Two belt drives on a small robot each need a bracket for the idler pulley at the far end from the motor. One design serves both, ten a year. Datum: the pulley's axis.

- Beam: a 20 mm square tube with a 1.5 mm wall, its centreline 27 mm above the datum. The bracket lies flat on its side.
- Pulley: 31 mm across its flanges, on an M4 screw with a lock nut. The belt's middle runs 7 mm from the bracket's face.
- The belt is endless and has no other tensioner. It must go on slack and then be tightened along the beam.
- Belt pull on the pulley: up to 110 N, along the beam.
- Nothing may hang lower than 20 mm below the axis.

Everything lies in one plane, so a flat 3 mm plate in 6061-T6 is enough. It is laser-cut with all its holes and needs no bend.

A neck 22 mm wide, a little more than the beam, carries a round end of 16 mm radius. That just covers the pulley's flanges and stays within the 20 mm below the axis.

The M4 screw passes a slot 4.6 mm wide that lets it move 3 mm either way along the beam. The pulley slides in for fitting the belt and out to tighten it, and the screw then clamps it.

Four blind rivets on a 10 mm square hold the plate to the thin wall. The pull acts 27 mm below them: 110 × 27 / (4 × 7.1) is 105 N a rivet, plus 28 N of direct shear. The belt also runs 8.5 mm from the plate's middle and twists the neck, with about 15 MPa.

With only the slot, the plate couldn't be fixed to the beam. So it has four holes of 3.3 mm for 3.2 mm rivets, 5 mm to either side of the neck's middle, at 22 and 32 mm above the pulley's axis.

The model, in build123d:

```python
"""Idler hanger."""

from collections import defaultdict, namedtuple
from build123d import *

X, Y, Z = Vector(1, 0, 0), Vector(0, 1, 0), Vector(0, 0, 1)
V = Vector
TUBE = 20
HALF = TUBE / 2
PLATE = 3
LAP = 5  # rivets stand this far off the beam's middle line
PITCH = {3: 0.5, 4: 0.7, 5: 0.8, 6: 1, 8: 1.25, 10: 1.25}  # M10 is fine
CLEARANCE = {2.9: 3.4, 3: 3.4, 4: 4.5, 5: 5.5, 8: 9}
RIVET_HOLE = 3.3  # for 3.2 mm blind rivets
BASE_Z = 114
BASE_UNDER = BASE_Z - HALF
WINDOW = 16
DECK_Z = 152
STAND = 25
STAND_L = DECK_Z - HALF - BASE_UNDER
HANGER_DROP, HANGER_R = 27, 16
Bore = namedtuple("Bore", "at way d depth thread blind sink")
PLACES, BODY_OF, HOLES = {}, {}, defaultdict(list)


def frame(origin, z=Z, x=None):
    z = V(z)
    if x is None:
        x = X if abs(z.X) < 1e-6 else Y
    return Location(Plane(origin, x_dir=x, z_dir=z))


HOLES["Deck stand"] = [Bore(V(STAND_L / 2, 0, 0) - way * STAND / 2, way, WINDOW, STAND, False, False, 0) for way in (Y, Z)]
HOLES["Idler hanger"] = [Bore(V(x, HANGER_DROP + y, 0), Z, RIVET_HOLE, PLATE, False, False, 0) for x in (-LAP, LAP) for y in (-LAP, LAP)]
CUT = Mode.SUBTRACT


def drilled(piece):
    """Cuts the holes that HOLES lists for the piece."""
    tools = []
    for hole in HOLES[piece]:
        mouth = Plane(frame(hole.at, hole.way))
        tools.append(Solid.make_cylinder(hole.d / 2, hole.depth, mouth))
        if hole.blind:
            tools.append(Solid.make_cylinder((hole.d - PITCH[hole.d]) / 2, 3 * PITCH[hole.d], mouth.offset(hole.depth)))
        if hole.sink:
            tools.append(Solid.make_cone(hole.sink / 2, 1, hole.sink / 2 - 1, mouth))
    add(tools, mode=CUT)


def tension_slot(x, y, turn=0):
    with BuildSketch() as slot:
        with Locations((x, y)):
            SlotCenterToCenter(6, CLEARANCE[4] + 0.1, rotation=turn)
    extrude(slot.sketch, amount=PLATE, mode=CUT)


def hanger(piece):
    with BuildSketch() as outline:
        Circle(HANGER_R)
        RectangleRounded(TUBE + 2, HANGER_DROP + HALF, 2, align=(Align.CENTER, Align.MIN))
    extrude(outline.sketch, amount=PLATE)
    drilled(piece)


with BuildPart() as plate:
    hanger("Idler hanger")
    tension_slot(0, 0)

result = plate.part
```
